Dust-laden air leaves a sweeping robot's debris tray through a 34 mm opening in an upright sheet-metal cover, and this duct leads it up into the suction hose. With the opening's centre on the cover's rear face as datum, two M4 nuts sit level with it, 33 mm to each side. The hose rises vertically on an axis 62 mm behind the face; its stretch cuff has a 38 mm bore and starts about 30 mm above the datum. Cover and duct swing together by 14 degrees, so the hose tugs at the joint. Suction reaches 0.1 bar, and small litter passes through. 300 a year will do.

Litter must find no step to lodge on, so the bore stays 34 mm from the cover's opening to the hose. A straight run of 32 mm and a bend of 30 mm centre radius add up to the 62 mm asked for.

A curved bore between a flange and a barbed end would need a curved core in a mould. At this volume, sintering in PA12 makes it in one piece without tools.

The wall is 2 mm; 0.1 bar stresses it by only about 0.1 MPa, so handling governs. The flange is 80 x 40 and 4 mm thick, with 4.5 mm holes for the two M4 screws.

The upper end is 28 mm long and 38 mm across. A barb 0.8 mm high near its tip holds the stretched cuff against the hose's tug, and the tip tapers so that the cuff starts easily.

The part in CadQuery (millimetres):

```python
"""Suction duct. The elbow from the tray's cover to the hose.

The centre of the cover's opening, on the cover's rear face, lies at (-65, 2, 80); +Y points to the rear and Z up.
"""

import cadquery as cq

CLEAR = {3: 3.4, 4: 4.5, 5: 5.5, 6: 6.6, 8: 9}  # ISO 273 clearance holes
SHEET_T = 2
ROLLER_Y = -300
TUNNEL_R = 53
TUNNEL_WALL = 3
DUCT_BOLTS = 66
TRAY_X = -65
OUTLET_Z, ELBOW_R, SPIGOT_L, BARB, PIPE_FLANGE = 80, 30, 28, 0.8, 4
HOSE_BORE = 38
HOSE_LOW = (-130, -180)


def spigot(length):
    """A pipe end along Z, with a barb that holds the hose's cuff."""
    r = HOSE_BORE / 2
    profile = [(r - 2, 0), (r, 0), (r, length - 7), (r + BARB, length - 6), (r - 0.8, length), (r - 2, length)]
    return cq.Workplane("XZ").polyline(profile).close().revolve(360, (0, 0), (0, 1))


OUTLET = (HOSE_LOW[0] - TRAY_X, OUTLET_Z)

y = HOSE_LOW[1] - (ROLLER_Y + TUNNEL_R + TUNNEL_WALL)
end = spigot(SPIGOT_L).translate((OUTLET[0], y, OUTLET_Z + ELBOW_R))

flange = (
    cq.Workplane("XZ", origin=(OUTLET[0], SHEET_T, OUTLET_Z))
    .slot2D(DUCT_BOLTS + 14, HOSE_BORE + 2)
    .circle(HOSE_BORE / 2 - 2)
    .pushPoints([(-DUCT_BOLTS / 2, 0), (DUCT_BOLTS / 2, 0)])
    .circle(CLEAR[4] / 2)
    .extrude(-PIPE_FLANGE)
)
pipe = (
    cq.Workplane("XZ", origin=(OUTLET[0], SHEET_T, OUTLET_Z))
    .circle(HOSE_BORE / 2)
    .circle(HOSE_BORE / 2 - 2)
    .extrude(-(y - ELBOW_R - SHEET_T))
)
elbow = (
    cq.Workplane("XZ", origin=(OUTLET[0], y - ELBOW_R, OUTLET_Z))
    .circle(HOSE_BORE / 2)
    .circle(HOSE_BORE / 2 - 2)
    .revolve(90, (0, ELBOW_R), (1, ELBOW_R))
)

result = flange.union(pipe).union(elbow).union(end)
```
